Background: in a ball guide, two rows on one side of the rail turn back at the block's end. This piece is the inner wall of both turns. Measure from the block's end face, rail centreline and bed.

- 3 mm balls follow a path of 3 mm radius in a passage 3.3 mm wide. Turn centres lie on the end face, 10.22 mm out, at heights 8.67 and 15.73 mm; the turn planes lean 20° up and 20° down.
- The block's return bores, 13.04 mm out at heights 7.65 and 16.75 mm, are 3.4 mm wide and open to 3.7 mm at the end face.
- It sits in one leg of the end cap, in a half-round seat of 2 mm radius that ends 2.2 mm beyond each turn's middle, and is clamped against the end face.
- An M2 screw passes 11.5 mm out at height 12.2 mm.
- Grease arrives at the seat's upper end on either side of the rail, by a channel in the cap's inner face that runs from 8.5 mm out at height 20 mm toward the upper turn's centre; it must reach both rows equally.
- From 9.4 mm out at height 12.2 mm, two grooves in the cap's inner face, 1 mm wide and 0.5 mm deep, lead to the loaded rows, 7.4 mm out at heights 9.7 and 14.7 mm.
- One shape must serve all four places in a carriage.
- Up to 70 °C, ball speed 1.25 m/s.
- 200,000 a year.

Four identical pieces in each carriage justify one mould, so the guide is symmetrical about the screw. Acetal suits sliding balls and injection moulding.

Two half-round bars of 2 mm radius meet in a mitre at the screw, each square to its own turn. A ring groove in each forms the inner wall of the 3.3 mm passage and cuts 0.65 mm into the bar. The bars end 2.1 mm beyond the turns' middles, 0.1 mm short of the seat. The 2.4 mm screw hole keeps about 1.2 mm of wall to each ball groove.

The face against the block is flat, and the mould parts there. The lead-ins from the return bores are widest at this face, so the mould half on that side shapes them with small bosses, and nothing is undercut. Grease grooves in it, 1 mm wide and 0.5 mm deep, lead from either end to the middle and fork there, at the guide's inner edge. The cap's two equal grooves carry the grease the last 1.5 mm to the passages of both rows. Having an inlet at each end lets the piece fit either side of the rail. A small flat at the mitre takes the gate.

The part in CadQuery (millimetres):

```python
"""Return guide."""

from math import cos, radians, sin
import cadquery as cq

BALL_D = 3
BALL_Y, ROWS_Z, ROW_PITCH = 7.4, 12.2, 5  # centres of the loaded balls
TURN_D = 3.3
MOUTH_D = 3.7  # lead-in where grooves, bores and turns meet
TURN_R, TURN_TILT = 3, 20  # the loops lean apart to pass the end screws
SCREW_Y = 11.5
SCREW_HOLE_D = 2.4
PORT_Z = 20
FORK_Y = 8.5
GUIDE_R, GUIDE_END, GUIDE_FLAT_Y = 2, 2.1, 13.4  # half-round, its length beyond the middle of a turn, and a flat for the gate
FEED_Y, FEED_W, FEED_DEEP = 9.4, 1, 0.5  # grease grooves behind the guide
SIDES = (1, -1)
ROWS = [(side, row) for side in SIDES for row in SIDES]
RETURN_Y = BALL_Y + 2 * TURN_R * cos(radians(TURN_TILT))
RETURN_RISE = ROW_PITCH / 2 + 2 * TURN_R * sin(radians(TURN_TILT))
TURN_Y, TURN_RISE = (BALL_Y + RETURN_Y) / 2, (ROW_PITCH / 2 + RETURN_RISE) / 2


def four(y, rise):
    """A place in the section for each of the four loops."""
    return [(side * y, ROWS_Z + row * rise) for side, row in ROWS]


BALL_ROWS = four(BALL_Y, ROW_PITCH / 2)
LOOPS = [
    cq.Location((0, *at), (90 - side * (90 - row * TURN_TILT), 0, 0))
    for (side, row), at in zip(ROWS, four(TURN_Y, TURN_RISE))
]


def groove(points, width):
    """A groove through the points, mitred at its bends."""
    path = [cq.Vector(*point) for point in points]
    normals = [(b - a).normalized().cross(cq.Vector(0, 0, 1)) for a, b in zip(path, path[1:])]
    offsets = [
        (m + n) * (width / 2 / (1 + m.dot(n)))
        for m, n in zip(normals[:1] + normals, normals + normals[-1:])
    ]
    left = [point + offset for point, offset in zip(path, offsets)]
    right = [point - offset for point, offset in zip(path, offsets)]
    outline = [(corner.x, corner.y) for corner in left + right[::-1]]
    return cq.Workplane("YZ").polyline(outline).close().extrude(FEED_DEEP)


def guide_bar():
    """A half-round bar across both turns of one leg, mitred at the end screw."""
    upper_half = cq.Workplane(origin=(0, 0, ROWS_Z)).box(
        GUIDE_R, GUIDE_FLAT_Y, 2 * ROW_PITCH, centered=False
    )
    return (
        cq.Workplane(cq.Plane(LOOPS[0]))
        .workplane(offset=GUIDE_END)
        .circle(GUIDE_R)
        .extrude(-2 * ROW_PITCH)
        .intersect(upper_half)
        .mirror("XY", (0, 0, ROWS_Z), union=True)
    )


def return_mouth():
    """The lead-in from a return bore to its turn."""
    return cq.Solid.makeCone(
        MOUTH_D / 2, BALL_D / 2, MOUTH_D - BALL_D, cq.Vector(0, TURN_R, 0), cq.Vector(1, 0, 0)
    )


def grease_fork():
    """Two equal branches, from the middle of a guide toward the upper and the lower row. Past the guide's edge they run on in the cap."""
    return groove([BALL_ROWS[0], (FEED_Y, ROWS_Z), BALL_ROWS[1]], FEED_W)


def grease_feeds():
    """Grooves in a guide's back: from the cap's channel down to the middle, where they fork to both rows."""
    upper, lower = four(TURN_Y, TURN_RISE)[:2]
    inlets = four(FORK_Y, PORT_Z - ROWS_Z)  # one at each end, so that the guide fits either leg
    feeds = groove([inlets[0], upper, (FEED_Y, ROWS_Z), lower, inlets[1]], FEED_W)
    return feeds.union(grease_fork())


def guide_body():
    """The inner walls of the turns in one leg of a cap. The end screw clamps the guide between cap and block."""
    guide = guide_bar()
    for loop in LOOPS[:2]:
        guide = guide.cut(cq.Workplane(obj=cq.Solid.makeTorus(TURN_R, TURN_D / 2).moved(loop)))
        guide = guide.cut(cq.Workplane(obj=return_mouth().moved(loop)))
    screw_hole = (
        cq.Workplane("YZ").center(SCREW_Y, ROWS_Z).circle(SCREW_HOLE_D / 2).extrude(GUIDE_R)
    )
    return guide.cut(screw_hole)


result = guide_body().cut(grease_feeds())
```
